This red window in a toy stag's forehead glows from a lamp inside the head, and it sits across the joint of two head shells that close from left and right. Measured from a 1.8 mm locating pin that crosses the joint between two bosses 2.6 mm apart, with x toward the tail and y up, the opening's lower edge runs through (-9.7, -3.7), (-7.2, -1.3), (-3.5, 1.2) and (1.9, 3.0), the opening's front end leans forward by 2.5 mm in 14.7, its rear end stands upright, and it narrows by 0.7° toward each flank; behind it a slot 6.2 mm wide leads back to the antlers' root, whose face stands at x = 7.3, and the head's skin passes about 6 mm above the pin. It must stay in when children poke at it, and 200,000 are needed a year.

The lens has to pass light, fill the opening and hold without a visible fastener. Red clear polycarbonate is tough enough for poking, and injection moulding gives the curved face directly.

The joint already has a pin, so the lens hangs on it. An eye 4.4 mm across and 2.4 mm thick lies between the bosses with 0.1 mm on each side, and its 1.9 mm hole takes the pin. Closing the shells traps it, with no glue.

The edge follows the opening with the same 0.7° taper. Its lower edge is the opening's, moved up 0.13 mm and drawn in 0.1 mm at each end. Square to the edge that leaves a play of 0.15 mm at the rear, but alone it would leave only 0.02 mm at the lower front corner, where the edge climbs at 45° and slides partly along itself. That is less than moulding can hold, and the lens could bind there. So the front of the lower edge is cut back: it lies another 0.12 mm higher at the corner, which fades out over 6 mm. The corner then has 0.25 × cos 45° - 0.1 × sin 45° = 0.11 mm, and the play is at least 0.1 mm all along. The outer face repeats the head's skin, raised 0.2 mm. A strip 6 mm wide runs back along the slot and stops 0.2 mm short of the antlers' root.

Both sides are alike, so the mould parts on the middle plane. The gate sits on that plane too, on the underside just ahead of the eye: there the solid lens is thickest, about 4.5 mm, and the head hides the mark. It can't sit at the strip's rear end, because the strip is only 2 mm thick there and would freeze before the middle is packed, and the face would sink.

The part in CadQuery (millimetres):

```python
"""Forehead lens. The origin is the toy's own, not the pin, which stands at (-58.5, 149.5). X runs toward the tail, Y up, and Z from the joint to the left flank."""

import math
import cadquery as cq

DRAFT = 0.7  # of the lens's edge and its strip
SEAM_DRAFT = 2  # of sculpted faces at their parting
PLAY = 0.1  # round a piece that lies in a pocket
RUN = 0.2  # between the strip and the antlers' root
OUT = 24  # a Z beyond the flank
BODY = [
    (-88, 130.5),
    (-86.6, 126.8, -87, 133.3, 4.5, 2.2, 2.3, 0.5),
    (-82.7, 121.5, -84, 135.4, 8, 2.2, 2.4, 0.5),
    (-78, 119, -79, 138, 9.5, 2.2, 2.3, 0.5),  # muzzle
    (-73, 119.8, -73.5, 141, 10.5, 2.2, 2.1, 0.48),
    (-69.5, 120.2, -70, 147.5, 12, 2.1, 2, 0.47),
    (-66.5, 120, -65, 154, 13.7, 2, 2.2, 0.5),  # brow
    (-64.4, 119.4, -55.5, 155.5, 14.8, 2, 2.3, 0.52),
    (-63, 118.3, -45.5, 153, 15, 2, 2.2, 0.52),
    (-62.1, 116.9, -37.5, 144, 14.7, 2, 2.1, 0.5),  # throat and poll
    (-61.5, 115, -35, 132, 14, 2, 2, 0.5),
    (-61, 111.5, -34.3, 120.5, 13.5, 2, 2, 0.5),
    (-60.4, 105, -33, 112.5, 13.8, 2.1, 2, 0.48),  # neck
    (-59.6, 96, -31.2, 108, 15.3, 2.1, 2, 0.47),
    (-58.9, 83, -29.2, 105.3, 18.6, 2.2, 2.1, 0.47),
    (-56.3, 68, -27, 103.7, 21, 2.6, 2.3, 0.45),  # chest
    (-48.2, 54.7, -24.5, 102.6, 21.8, 3, 2.4, 0.43),
    (-36, 48.3, -21.5, 101.7, 22.2, 3.6, 2.4, 0.42),  # shoulder
    (-20, 46.7, -15, 100.3, 22.3, 3.8, 2.3, 0.42),
    (-5, 47, -4, 99.6, 22, 3.6, 2.2, 0.42),  # waist
    (10, 46.7, 10, 101.6, 21.8, 3.6, 2.2, 0.45),
    (23, 45.3, 23, 103, 22.5, 4, 2.5, 0.5),
    (35, 45, 35, 99.8, 22.5, 4, 2.6, 0.52),  # haunch
    (44, 49, 43.5, 93, 20.8, 3.2, 2.7, 0.52),
    (49.7, 57.5, 49.3, 84.5, 14, 2.4, 2.4, 0.5),
    (52.5, 69.5),
]
BODY_FOLDS = [
    (-0.7, 1.3, (-43.3, 122), (-40.8, 109.4), (-34.8, 99)),  # neck
    (-0.65, 1.2, (-40.4, 123), (-38.2, 112), (-34, 103.5)),
    (-0.5, 2.5, (-54, 110), (-52.5, 99), (-50, 88)),
    (-0.7, 1.8, (-15, 89), (-9.3, 78), (-7, 62)),  # ribs
    (-0.7, 1.8, (-5, 89), (0.3, 77), (1.5, 59)),
    (-0.7, 2.4, (27, 89), (11.5, 78.5), (6.5, 56)),  # flank
    (0.5, 3, (36, 87), (17, 80), (10, 60)),
    (0.6, 2.2, (-68.5, 142), (-62.5, 148.3), (-53, 146)),  # brow
    (-0.35, 2, (-64, 127), (-57, 135.5), (-45, 137.5)),  # cheek
]
FOREHEAD = [(-68.2, 145.8), (-65.7, 148.2), (-62, 150.7), (-56.6, 152.5)]
FOREHEAD_CUT = (0.12, 0.06, 0, 0)  # lifts the front of the lens's lower edge, which keeps a play of 0.1 square to the opening
STRIP_Y, STRIP_WIDE = 153.2, 6  # the lens runs on to the antlers
KEEL_AT, KEEL_D, KEEL_WIDE = (-58.5, 149.5), 4.4, 2.4  # the lens hangs on a pin
LENS_PROUD = 0.2
PIN_D = 1.8
ROOT_X = -49
ROOT_THICK = 4.4
ROOT_Y = (142, 160.5)


def totals(steps):
    """Running sums of the steps, from 0."""
    run = [0]
    for step in steps:
        run.append(run[-1] + step)
    return run


def span(run, s):
    """The index of the last running sum that is not beyond s."""
    return sum(r <= s for r in run) - 1


def stations(form, count, blunt, closer=()):
    """Even stations along a form, with closer ones at its ends, on one smooth closed curve through its rows and round both tips."""
    rows = form[1:-1]
    first, last = ((*tip, *tip, 0, *near[5:]) for tip, near in ((form[0], rows[0]), (form[-1], rows[-1])))
    loop = [first, *rows, last, *((*r[2:4], *r[:2], -r[4], *r[5:]) for r in rows[::-1])]
    pairs = list(zip(loop, loop[1:] + loop[:1]))
    steps = [math.dist(a[:4], b[:4]) / math.sqrt(2) for a, b in pairs]
    rates = [[(v - u) / h for u, v in zip(a, b)] for (a, b), h in zip(pairs, steps)]
    slopes = rates[:]
    for _ in range(20):
        for k, (g, h) in enumerate(zip(steps[-1:] + steps, steps)):
            slopes[k] = [
                (3 * (h * p + g * q) - h * a - g * b) / (2 * (g + h))
                for p, q, a, b in zip(rates[k - 1], rates[k], slopes[k - 1], slopes[(k + 1) % len(loop)])
            ]
    run, out = totals(steps[: len(rows) + 1]), []
    for i in sorted([*range(count), *closer, *(count - 1 - c for c in closer)]):
        s = blunt[0] + (run[-1] - sum(blunt)) * i / (count - 1)
        k = span(run, s)
        h, t = steps[k], (s - run[k]) / steps[k]
        out.append(
            [
                (1 + 2 * t) * (1 - t) ** 2 * a + t * (1 - t) ** 2 * h * p + t * t * (3 - 2 * t) * b + t * t * (t - 1) * h * q
                for a, b, p, q in zip(*pairs[k], slopes[k], slopes[k + 1])
            ]
        )
    return out


def arch(row, count, fine=480):
    """Points at even steps over the superellipse that stands on a row's chord."""
    xa, ya, xb, yb, high, full_a, full_b, crest = row
    curve = []
    for k in range(fine + 1):
        c, s = math.cos(k * math.pi / fine), math.sin(k % fine * math.pi / fine)
        n, reach = (full_a, crest) if c > 0 else (full_b, 1 - crest)
        r = (abs(c) ** n + s**n) ** (-1 / n)
        t = crest - c * r * reach
        curve.append((xa + (xb - xa) * t, ya + (yb - ya) * t, high * s * r))
    run = totals(map(math.dist, curve, curve[1:]))
    points = []
    for k in range(count + 1):
        s = run[-1] * k / count
        i = min(span(run, s), fine - 1)
        t = (s - run[i]) / (run[i + 1] - run[i])
        points.append(cq.Vector(*(u + (v - u) * t for u, v in zip(curve[i], curve[i + 1]))))
    return points


def relief(spot, folds, fine=80):
    """How far the folds lift the skin at a spot; each fades toward its ends."""
    lift = 0
    for depth, width, *bow in folds:
        if math.dist(spot, bow[1]) < 0.6 * math.dist(bow[0], bow[2]):
            off, t = min(
                (math.dist(spot, [(1 - t) * (1 - 2 * t) * a + 4 * t * (1 - t) * m + t * (2 * t - 1) * b for a, m, b in zip(*bow)]), t)
                for t in (k / fine for k in range(fine + 1))
            )
            lift += depth * math.exp(-((off / width) ** 2)) * 4 * t * (1 - t)
    return lift


def sculpt(form, grid, folds=(), blunt=(0.6, 0.6)):
    """A smooth half body that stands on the joint and leaves its mould along Z."""
    net = [arch(row, grid[1]) for row in stations(form, grid[0], blunt, (0.1, 0.4))]
    lean, up, sections = math.tan(math.radians(SEAM_DRAFT)), cq.Vector(0, 0, 1), []
    for i, row in enumerate(net):
        before, after, points, ways = net[max(i - 1, 0)], net[min(i + 1, len(net) - 1)], [], []
        for j, p in enumerate(row):
            rim = j in (0, grid[1])
            out = (after[j] - before[j]).cross(up if rim else row[j + 1] - row[j - 1]).normalized()
            out = out * math.copysign(1, out.dot(p - (row[0] + row[-1]) * 0.5))
            q = p - cq.Vector(out.x, out.y, 0) * (lean * p.z)
            points.append(cq.Vector(q.x, q.y, 0 if rim else q.z + relief((p.x, p.y), folds) * math.sqrt(max(out.z, 0))))
            if rim:
                ways.append(up - out * lean)
        if i in (0, len(net) - 1):  # a tip ends in a small flat
            chord, ways = (points[-1] - points[0]).normalized(), [up, up]
            points = [points[0] + chord * (p - points[0]).dot(chord) + up * p.z for p in points]
        ways = [ways[0] * (points[1] - points[0]).Length, ways[1] * -(points[-1] - points[-2]).Length]
        edge = cq.Edge.makeSpline(points, tangents=ways, parameters=list(range(len(points))), scale=False)
        sections.append(cq.Wire.assembleEdges([edge]))
    skin = cq.Workplane(obj=cq.Solid.makeLoft(sections)).faces("%BSPLINE").val()
    edges = sorted(skin.Edges(), key=lambda e: e.Length())
    chords = [cq.Edge.makeLine(end.startPoint(), end.endPoint()) for end in edges[:2]]
    outlines = [[*edges[2:], *chords], *([end, chord] for end, chord in zip(edges, chords))]
    flats = [cq.Face.makeFromWires(cq.Wire.assembleEdges(outline)) for outline in outlines]
    return cq.Solid.makeSolid(cq.Shell.makeShell([skin, *flats]))


def slant(z0, z1, draft=DRAFT):
    return abs(z1 - z0) * math.tan(math.radians(draft))


def lens_window(points, lean, play=0):
    """The room of a lens: above a curve, open to the top, and narrower toward the flank."""
    (x0, _), (x1, y1) = points[0], points[-1]
    top, middle, wires = y1 + 8, (x0 + x1) / 2, []
    for z in (0, OUT):
        inset = play + slant(0, z)

        def shrink(x, y):
            return cq.Vector(middle + (x - middle) * (1 - 2 * inset / (x1 - x0)), y + inset * 1.3, z)

        curve = [shrink(*p) for p in points]
        corners = [curve[-1], shrink(x1, top), shrink(x0 - lean, top), curve[0]]
        lower = cq.Edge.makeSpline(curve, parameters=list(range(len(curve))))
        wires.append(cq.Wire.assembleEdges([lower, *(cq.Edge.makeLine(a, b) for a, b in zip(corners, corners[1:]))]))
    return cq.Solid.makeLoft(wires, True)


skin = sculpt(BODY, (140, 34), folds=BODY_FOLDS, blunt=(0.4, 0.6))
window = lens_window([(x, y + cut) for (x, y), cut in zip(FOREHEAD, FOREHEAD_CUT)], 2.5, PLAY)

strip_x = (FOREHEAD[-1][0] - 1, ROOT_X - ROOT_THICK / 2 - RUN)
strip_y = (STRIP_Y, ROOT_Y[1] + 1)
growth = 2 * slant(0, STRIP_WIDE / 2)
strip = (
    cq.Workplane("XY", origin=(sum(strip_x) / 2, sum(strip_y) / 2, 0))
    .rect(strip_x[1] - strip_x[0] + growth, strip_y[1] - strip_y[0] + growth)
    .extrude(STRIP_WIDE / 2, taper=DRAFT)
)

at_keel = cq.Workplane("XY", origin=(*KEEL_AT, 0))
keel = at_keel.circle(KEEL_D / 2).extrude(KEEL_WIDE / 2)
web = at_keel.box(KEEL_D - 1.4, STRIP_Y - KEEL_AT[1], KEEL_WIDE / 2, centered=(True, False, False), combine=False)
pin_hole = cq.Workplane("XY", origin=(*KEEL_AT, 0)).circle((PIN_D + PLAY) / 2).extrude(KEEL_WIDE)

lens = (
    cq.Workplane(obj=window)
    .union(strip)
    .intersect(cq.Workplane(obj=skin.moved(cq.Location((0, LENS_PROUD, 0)))))
    .union(keel)
    .union(web)
    .cut(pin_hole)
    .mirror("XY", union=True)
)

result = lens
```
